To keep a winch short, its gearbox sits inside the drum. Design the fixed piece that holds the gearbox and carries the drum's bearing round it.

All lengths run from the drum-side face of an 8 mm cheek plate with a 70 mm bore. The motor's pilot fills the far 3 mm of that bore, and its four M5 screws occupy 45°, 135°, 225° and 315° on a 90 mm circle. The gearbox is 60 mm across. Its front face lies at 79 mm, with a 40 mm pilot 3 mm long and four M5 threads on a 52 mm circle. The sealed drum bearing, 70 × 90 × 10 mm, lies at 10 to 20 mm and must be free to float.

A drum flange with an 86 mm bore turns from 7 mm on. A hub boss or a coupling, up to 40 mm across, turns from 85 mm on. The line pulls up to 336 N, at most 110 mm out, and the gearbox's torque peaks at 24 N m. Sixty a year.

Gearbox, bearing and cheek must share one axis, so one turned tube carries all three fits. Bearing seat and gearbox pilot are cut in one chucking, from thick 6061-T6 tube.

A 69.95 mm spigot enters the cheek by 3 mm and stays clear of the motor's pilot. The flange is 102 mm across and 5 mm thick, 2 mm short of the turning drum flange. Three countersunk M5 screws sit at 20°, 160° and 270°, between the motor's.

The bearing seat is 69.98 mm, a sliding fit. It runs from 9.5 to 24 mm, so the inner ring can float. Beyond it the outside drops to 69 mm, and the bearing passes freely in assembly.

Inside, 61 mm clears the gearbox. An end wall from 79 to 84 mm has a 40.03 mm bore for the pilot and four screw holes. It stops 1 mm before the turning boss or coupling.

The wall is 4 mm. 336 N at 110 mm gives 37 N m, about 3 MPa, so the fits set the sizes.

The part in CadQuery (millimetres):

```python
"""Bearing tube. Stands in the drum: it holds the gearbox inside, and outside the drum's bearing, which is free to float."""

import math
import cadquery as cq

MOTOR_PILOT, MOTOR_PCD = 70, 90  # 80 mm servo frame
GEAR_D = 60
GEAR_FACE = 79
GEAR_PILOT = 40
GEAR_PCD = 52
DRUM_BEARING = (70, 90, 10)
MOUNT_FLANGE_D, MOUNT_FLANGE_T, MOUNT_END = 102, 5, 84
DRUM_START = 10
CLEAR = {3: 3.4, 4: 4.5, 5: 5.5, 6: 6.6, 8: 9, 10: 11}
SINK = {4: 9, 5: 11.2}  # ISO 10642 heads


def polar(r, angle):
    return (r * math.cos(math.radians(angle)), r * math.sin(math.radians(angle)))


GEAR_BOLTS = [polar(GEAR_PCD / 2, a) for a in range(0, 360, 90)]
MOUNT_BOLTS = [polar(MOTOR_PCD / 2, a) for a in (20, 160, 270)]

pilot, seat, room, nose = (MOTOR_PILOT - 0.05) / 2, (DRUM_BEARING[0] - 0.02) / 2, GEAR_D / 2 + 0.5, (GEAR_PILOT + 0.03) / 2
shoulder, seat_end, neck = DRUM_START - 0.5, DRUM_START + DRUM_BEARING[2] + 4, DRUM_BEARING[0] / 2 - 0.5
half = [
    (room + 0.5, -3), (pilot - 0.5, -3), (pilot, -2.5), (pilot, 0), (MOUNT_FLANGE_D / 2, 0), (MOUNT_FLANGE_D / 2, MOUNT_FLANGE_T),
    (neck + 3, MOUNT_FLANGE_T), (neck + 3, shoulder), (seat, shoulder), (seat, seat_end), (neck, seat_end + 1), (neck, MOUNT_END - 1),
    (neck - 1, MOUNT_END), (nose, MOUNT_END), (nose, GEAR_FACE + 0.5), (nose + 0.5, GEAR_FACE), (room, GEAR_FACE), (room, -2.5),
]

result = (
    cq.Workplane("XZ")
    .polyline(half)
    .close()
    .revolve(360, (0, 0, 0), (0, 1, 0))
    .copyWorkplane(cq.Workplane("XY", origin=(0, 0, MOUNT_FLANGE_T)))
    .pushPoints(MOUNT_BOLTS)
    .cskHole(CLEAR[5], SINK[5], 90, depth=MOUNT_FLANGE_T + 3)
    .copyWorkplane(cq.Workplane("XY", origin=(0, 0, MOUNT_END)))
    .pushPoints(GEAR_BOLTS)
    .hole(CLEAR[5], MOUNT_END - GEAR_FACE + 3)
)
```
